Design the sheet from which a servo motor's stator stack is built.

- The stack is 120 mm long and carries twelve coils, one round each tooth, wound in place by a needle 2.2 mm across. Each coil has 90 wires of 0.71 mm.
- The ten-pole rotor is 68.6 mm across and turns at 3000 rpm, so the field alternates at 250 Hz. It puts about 1 T into the air gap.
- The aluminium housing has a 116 mm bore. It is fitted hot and must still grip the stack at 120 °C.
- Insulating end caps locate on the stack with 2 mm pegs, one behind each tooth, at radius 53.5 mm.
- A 4 mm key, held in the stack behind one tooth, sets its angle in the housing.
- Losses must be low, as there is no fan; torque ripple should be small.
- 400 stacks a year.

At 250 Hz eddy currents matter, so the sheet is 0.35 mm M270-35A, coated with bonding varnish. A stack takes 333, over 130,000 a year, which pays for a progressive die.

The bore is 70 mm, 0.7 mm clear of the rotor. A shoe also draws in the flux that faces the slot mouths, so it gathers over a whole tooth pitch, 18.3 mm at the bore, and at 1 T a 10 mm tooth carries about 1.8 T. Each side of the yoke takes half of that flux; between the teeth it is at least 5.8 mm thick, where 5 mm would match the tooth. At 1.8 T the teeth are past the steel's knee, and each kilogram of them loses some 1.4 times as much as at 1.5 T. Servo motors often run so, since wider teeth would take room from the copper.

Slot mouths are 3 mm wide to pass the needle. Wide mouths increase cogging, so each tooth face has two small notches, 5 degrees either side of its middle.

The rim is 116.2 mm. That gives 0.2 mm of shrink, of which 0.07 mm is left at 120 °C. The peg holes are 2.2 mm, and the key's notch is 3.94 mm wide so that the key stays in when driven.

The model, in FreeCAD:

```python
"""Stator lamination."""

import math
import FreeCAD as App
import Part
from FreeCAD import Vector

TEETH = 12
STATOR_D, STATOR_BORE = 116, 70
STATOR_SHRINK = 0.2  # the housing goes on at 180 C; it still grips with 0.07 at 120 C, and lets go at 170 C
STATOR_KEY = 4
STATOR_KEY_ANGLE = 45
STATOR_KEY_PRESS = 0.06
STATOR_SHEET_T = 0.35
TOOTH_W, SHOE_AT, YOKE_AT = 10, 37.5, 50.5
SLOT_MOUTH, SHOE_TIP = 3, 1.2
SLOT_CORNER = 0.5
TOOTH_NOTCH_R, TOOTH_NOTCH_ANGLE = 0.8, 5
PEG_R = 53.5
PEG_HOLE = 2.2
TOOTH_PITCH = 360 / TEETH
TOOTH_ANGLES = [TOOTH_PITCH * (k + 0.5) for k in range(TEETH)]
ORIGIN, Z_AXIS = Vector(0, 0, 0), Vector(0, 0, 1)


def polar(r, angle):
    return r * math.cos(math.radians(angle)), r * math.sin(math.radians(angle))


def ring_of(r, angles):
    return [polar(r, angle) for angle in angles]


def beside_slot(r, offset):
    """The point at radius r that lies this far from the slot's middle, toward the tooth on the x axis."""
    return polar(r, TOOTH_PITCH / 2 - math.degrees(math.asin(offset / r)))


SHOE_CORNER = beside_slot(STATOR_BORE / 2 + SHOE_TIP, SLOT_MOUTH / 2)


def slot_outline():
    """The slot that follows the tooth on the x axis, from its mouth round to its mouth."""
    side = [beside_slot(STATOR_BORE / 2 - 2, SLOT_MOUTH / 2), SHOE_CORNER, (SHOE_AT, TOOTH_W / 2), (YOKE_AT, TOOTH_W / 2)]
    bottom = (YOKE_AT, YOKE_AT * math.tan(math.radians(TOOTH_PITCH / 2)))
    turn = App.Rotation(Z_AXIS, TOOTH_PITCH)
    other = [turn.multVec(Vector(x, -y, 0)) for x, y in reversed(side)]
    return [*[Vector(x, y, 0) for x, y in side], Vector(*bottom, 0), *other]


TOOTH_NOTCHES = ring_of(STATOR_BORE / 2, (-TOOTH_NOTCH_ANGLE, TOOTH_NOTCH_ANGLE))


def key_notch():
    width = STATOR_KEY - STATOR_KEY_PRESS
    corner = Vector(STATOR_D / 2 - STATOR_KEY / 2, -width / 2, 0)
    notch = Part.makeBox(STATOR_KEY, width, STATOR_SHEET_T, corner)
    return notch.rotated(ORIGIN, Z_AXIS, STATOR_KEY_ANGLE - TOOTH_ANGLES[0])


# The electrical steel is bought coated with bonding varnish, and baked as a stack
outline = slot_outline()
slot = Part.Face(Part.makePolygon(outline + outline[:1])).extrude(Vector(0, 0, STATOR_SHEET_T))
corners = [
    e for e in slot.Edges
    if e.BoundBox.ZLength > STATOR_SHEET_T / 2
    and SHOE_AT < math.hypot(e.CenterOfMass.x, e.CenterOfMass.y) < YOKE_AT + 1
]
slot = slot.makeFillet(SLOT_CORNER, corners)

# The seams of the round faces are turned to where the sheet is cut away
disc = Part.makeCylinder((STATOR_D + STATOR_SHRINK) / 2, STATOR_SHEET_T)
disc.rotate(ORIGIN, Z_AXIS, STATOR_KEY_ANGLE - TOOTH_ANGLES[0])
bore = Part.makeCylinder(STATOR_BORE / 2, STATOR_SHEET_T)
bore.rotate(ORIGIN, Z_AXIS, TOOTH_ANGLES[0])
tooth_notch = Part.makeCylinder(TOOTH_NOTCH_R, STATOR_SHEET_T).rotated(ORIGIN, Z_AXIS, 180)
peg_hole = Part.makeCylinder(PEG_HOLE / 2, STATOR_SHEET_T, Vector(PEG_R, 0, 0))

per_tooth = [slot, peg_hole] + [tooth_notch.translated(Vector(x, y, 0)) for x, y in TOOTH_NOTCHES]
cutters = [s.rotated(ORIGIN, Z_AXIS, TOOTH_PITCH * k) for k in range(TEETH) for s in per_tooth]
cutters.append(key_notch())

lamination = disc.cut(bore).cut(cutters)

result = lamination
Part.show(result)
```
